Please cool a 3.5 W plug-in module through the roof of its cage. Heights are from the roof's outer face, lengths from the cage's mouth, widths from the port's middle.

The module's top lies 0.55 mm below the roof face. The roof is 0.25 mm thick, with a window 35.8 x 14.3 mm starting at 11.85 mm. A lip 6 mm wide and 1.4 mm high stands at the window's front edge. An arriving module must lift the sink by 0.3 mm.

A spring clip presses down with four tabs at ±5.8 mm, 1 mm above the roof. Their toes reach in to 16.3 and 48.7 mm and slide inward. The clip's side rails, 9.6 to 9.8 mm out and 1.5 mm up, end the lift at 0.5 mm. Its top frame leaves 17.1 mm clear between the rails, and its skirts leave 11.85 to 53.5 mm free lengthwise.

Room: 4.8 mm above the roof including lift, 13.1 mm to each side, and 1.5 mm parts on the board 9.65 mm below. Air flows lengthwise at 2.5 m/s. Yearly need: 100,000.

The module's top is 0.55 mm down and has to lift the sink 0.3 mm, so the pad hangs 0.85 mm below the roof face. It measures 35.5 x 14 mm, with 0.15 mm of play in the window. A 2.2 mm ramp at its front, about 15° steep, lets the module's nose raise it.

The base is 1 mm thick, which puts its top at the tabs' height and 0.5 mm under the rails.

There is little height for fins. Ten ribs reach 3.1 mm above the roof and fit between the rails. Wings 12.6 mm out drop 8 mm beside the cage, where there is free air, and add close to half of the cooling surface.

Aluminium 6063 suits this section: extruded and sawn to 41 mm. The pad's ramp and end are milled from below. At each corner the ribs are milled away for 5 mm to make the tabs' seats, which leaves the toes 0.7 mm to slide.

The model, in CadQuery:

```python
"""Cage heat sink: x from its middle, 32.5 mm from the cage's mouth; z from the roof's outer face."""

import cadquery as cq

CAGE_H = 8.8
CAGE_T = 0.25
RIDER_L = 41
RIDER_BASE = 1
RIDER_H = 3.1
RIBS, RIB_PITCH, RIB_T = 10, 1.75, 0.85
WING_Y, WING_W, WING_DROP = 10.1, 2.5, 8
WING_WALL = 1.4
SEAT_L, SEAT_Y, SEAT_R = 5, (3.2, 9.8), 1.2
MODULE_H = 8.5
LIFT = 0.3
BOSS_L = 35.5
BOSS_W = 14
RAMP_L = 2.2
BOSS_H = CAGE_T + CAGE_H - MODULE_H + LIFT


def cage_sink_section():
    wing_end = WING_Y + WING_W
    half = [
        (BOSS_W / 2, -BOSS_H),
        (BOSS_W / 2, 0),
        (wing_end - WING_WALL, 0),
        (wing_end - WING_WALL, -WING_DROP),
        (wing_end, -WING_DROP),
        (wing_end, RIDER_H),
        (WING_Y, RIDER_H),
        (WING_Y, RIDER_BASE),
    ]
    return half + [(-y, z) for y, z in reversed(half)]


front = -RIDER_L / 2

ribs = (
    cq.Workplane("YZ", origin=(0, 0, RIDER_H / 2))
    .rarray(RIB_PITCH, 1, RIBS, 1)
    .rect(RIB_T, RIDER_H)
    .extrude(RIDER_L / 2, both=True)
)
sink = (
    cq.Workplane("YZ")
    .polyline(cage_sink_section())
    .close()
    .extrude(RIDER_L / 2, both=True)
    .union(ribs)
    .edges("|X and (>Z or <Z)")
    .fillet(0.3)
)

# the boss's lead-in ramp and its end
ramp = (
    cq.Workplane("XZ")
    .polyline([(front, -CAGE_T), (front, -BOSS_H), (front + RAMP_L, -BOSS_H)])
    .close()
    .extrude(BOSS_W / 2, both=True)
)
boss_end = (
    cq.Workplane("XZ")
    .moveTo(front + BOSS_L, -BOSS_H)
    .rect(RIDER_L - BOSS_L, BOSS_H, centered=False)
    .extrude(BOSS_W / 2, both=True)
)

# seats for the clip's tabs
seats = (
    cq.Workplane("XY", origin=(0, 0, RIDER_BASE))
    .rarray(RIDER_L, sum(SEAT_Y), 2, 2)
    .rect(2 * SEAT_L, SEAT_Y[1] - SEAT_Y[0])
    .extrude(RIDER_H)
    .edges("|Z")
    .fillet(SEAT_R)
)

result = sink.cut(ramp).cut(boss_end).cut(seats)
```
